A depth camera looks out through a notch in each end of the robot's top cover. We need the piece that holds the camera and closes the notch around it, 300 a year, visible and painted.

Datum is the middle of the end's lower edge: depth inward, height upward. The notch is 208 mm wide at the edge, narrowing to 172 at 27 mm height, with R5 upper corners. The cover is 2.5 mm thick, bowed outward to a radius of 2280 mm, and leans in 3°.

The camera is 124 x 20 mm and 22 mm deep. Its ears are 2.5 mm thick and have holes 140 mm apart for 2.9 x 9.5 mm tapping screws, and their front faces lie 10 mm behind the lens face. The middle of the lens face goes 13.5 mm deep and 14.5 mm high, tilted 45° down. Inside the cover you have 228 mm of width, 58 of depth and 45 of height.

The outside has to follow a bowed, leaning cover, while the inside is a slope at 45° with a pocket square to it. No simple tool releases that, and 300 a year would not repay a complex one, so it is sintered from PA12 powder and painted.

The hood is at most 224 mm wide, 42 deep and 34 high, trimmed to the cover's inner face, where it is bonded. Its flanks line the notch. Its ceiling is the sloping plane of the lens face, so nothing stands in front of the camera.

Behind that plane the wall is 10 mm thick, which is exactly where the ears seat, and the lens face ends flush. The window is 124.6 x 20.6 mm, 0.3 mm clear all round. Two 2.3 mm pilot holes go 8 mm deep from behind. They leave 2 mm of material, so no screw shows at the front.

CAD program (FreeCAD, mm):

```python
"""Camera hood. Lines the notch in the cap, the robot's top cover; its ceiling slopes, so that the camera looks out and down.

The origin is the middle of the whole cap, level with its lower edge. The brief's datum lies at x = -440; depth runs along +x, height along +z.
"""

import FreeCAD as App
import Part
from FreeCAD import Vector
from math import radians, tan

HALF_L = 440
BOW_R = 2280                                    # both ends bow outward
CAP_H = 50
WALL = 2.5
DRAFT = 3                                       # lean of the cap's rim, in degrees
SCOOP_TOP = 208
SCOOP_FOOT = 172
SCOOP_DEPTH = 22
RECESS_H, RECESS_LIP, RECESS_SLOPE = 27, 6, 45
HOOD_W = 224
HOOD_D = 42
HOOD_H = 34
DEPTH_PITCH = 140
DEPTH_SEAT = 10
PILOT = {2.9: 2.3, 3.5: 2.8, 4.2: 3.3}
LEFT = Vector(-1, 0, 0)
FORE = Vector(0, -1, 0)


def bow(inset, below=0):
    """All that lies behind the bowed front end."""
    lean = tan(radians(DRAFT))
    top = CAP_H - inset
    r = BOW_R - inset
    return Part.makeCone(r + below * lean, r - top * lean, top + below, Vector(BOW_R - HALF_L, 0, -below))


RECESS = [(-SCOOP_TOP / 2, 0), (-SCOOP_FOOT / 2, RECESS_H), (SCOOP_FOOT / 2, RECESS_H), (SCOOP_TOP / 2, 0)]       # y, z


def recess():
    """The notch for a depth camera, through the front end."""
    points = [Vector(SCOOP_DEPTH - HALF_L, y, z) for y, z in RECESS]
    outline = Part.Face(Part.makePolygon(points + points[:1]))
    return outline.extrude(LEFT * (2 * SCOOP_DEPTH))


DEPTH_CAMERA = (124, 20, 22)
OUT = App.Rotation(Vector(0, 1, 0), -RECESS_SLOPE).multVec(LEFT)
DEPTH_FACE = App.Placement(
    Vector(SCOOP_DEPTH - HALF_L, 0, RECESS_LIP),
    App.Rotation(FORE, OUT.cross(FORE), OUT, "ZXY"),
) * App.Placement(Vector(0, DEPTH_CAMERA[1] / 2 + 2, 0), App.Rotation())


def in_front(depth=0):
    """The space before the camera's face, from that depth behind it."""
    space = Part.makeBox(400, 400, 200, Vector(-200, -200, -depth))
    return space.transformed(DEPTH_FACE.toMatrix())


hollow = recess().common(in_front())

hood = Part.makeBox(HOOD_D, HOOD_W, HOOD_H, Vector(-HALF_L, -HOOD_W / 2, 0))
hood = hood.common(bow(WALL, 1))
hood = hood.cut(hollow)
hood = hood.common(in_front(DEPTH_SEAT))

length, width, depth = DEPTH_CAMERA[0] + 0.6, DEPTH_CAMERA[1] + 0.6, 2 * DEPTH_SEAT + 2
opening = Part.makeBox(length, width, depth, Vector(-length / 2, -width / 2, -depth / 2))
hood = hood.cut(opening.transformed(DEPTH_FACE.toMatrix()))

reach = DEPTH_SEAT - 2
for side in (-1, 1):
    pilot = Part.makeCylinder(PILOT[2.9] / 2, 2 * reach, Vector(side * DEPTH_PITCH / 2, 0, -DEPTH_SEAT - reach))
    hood = hood.cut(pilot.transformed(DEPTH_FACE.toMatrix()))

result = hood.removeSplitter()
Part.show(result)
```
